Design the arm that joins a locating roller to its leaf spring, for the turret of a hardness tester; 400 a year. The roller is a 623 bearing (3 x 10 x 4 mm) with an upright axis. An M3 x 12 screw holds it from below, with a 1 mm shim ring above it.

All positions are from the roller's centre. The spring's blade is 10 mm wide, centred on the roller's height, and its outer face lies 0.3 mm outward of the axis. It has 2.9 mm holes 9.3 and 14.7 mm along the blade, and must stay free to flex beyond 17.5 mm. The notched plate that the roller runs on reaches to 3.8 mm inward of the axis, and its top is 1.7 mm up. A fixed steel plate lies 10.7 mm up. The roller is pressed with 4.5 to 6 N.

With a few newtons, strength isn't the question; the arm has to fit between two plates and load the blade squarely. It is milled from 6061 flat bar.

A leg 5.7 mm thick and 11 long lies against the spring, with two M2.5 threads through it. It ends at 17.5 mm, where the blade begins to flex. These threads are level with the roller's middle, so the roller's force doesn't twist the blade.

The head reaches over the roller and holds it from above only, because the notched plate turns at the roller's own height. Its underside is 3 mm up, 1.3 clear of that plate, and its top is 10 mm up, 0.7 below the fixed one. The 7 mm between them are all thread for the M3 screw, which has 12 - 5 = 7 mm left after bearing and shim. Below it, the leg stops 6.5 mm from the axis, 1.5 clear of the roller.

The part in FreeCAD (millimetres):

```python
"""Detent arm."""

import FreeCAD as App
import Part
from FreeCAD import Vector

X = Vector(1, 0, 0)
Z = Vector(0, 0, 1)

ROLLER, ROLLER_SHIM = (3, 10, 4), 1  # bearing 623
DETENT_T = 0.6
DETENT_W = 10
DETENT_LEG, DETENT_ARM_X, DETENT_ARM_TOP = (-17.5, -6.5), (-4, 6), 10
DETENT_ARM_SCREWS = [Vector(-DETENT_T / 2, y, 0) for y in (-9.3, -14.7)]

(front, back), (end, knee), face = DETENT_ARM_X, DETENT_LEG, DETENT_T / 2
bottom = -DETENT_W / 2

# corners (x, y, radius)
corners = [(face, end, 0), (back, end, 0), (back, -front, 2), (front, -front, 2), (front, front, 1), (face, front, 2.2)]
points = [Vector(x, y, bottom) for x, y, radius in corners]
profile = Part.Face(Part.makePolygon(points + points[:1]))
arm = profile.extrude(Z * (DETENT_ARM_TOP - bottom))

# round the upright edges
for x, y, radius in corners:
    if radius:
        middle = Vector(x, y, (bottom + DETENT_ARM_TOP) / 2)
        edges = [e for e in arm.Edges if e.CenterOfMass.distanceToPoint(middle) < 1e-4]
        arm = arm.makeFillet(radius, edges)

# room for the roller
roller_top = ROLLER[2] / 2 + ROLLER_SHIM
arm = arm.cut(Part.makeBox(back - front, -front - knee, roller_top - bottom, Vector(front, knee, bottom)))

arm = arm.cut(Part.makeCylinder(3 / 2, DETENT_ARM_TOP, Vector(0, 0, 0), Z))
for p in DETENT_ARM_SCREWS:
    arm = arm.cut(Part.makeCylinder(2.5 / 2, back + face, p, X))

result = arm
Part.show(result)
```
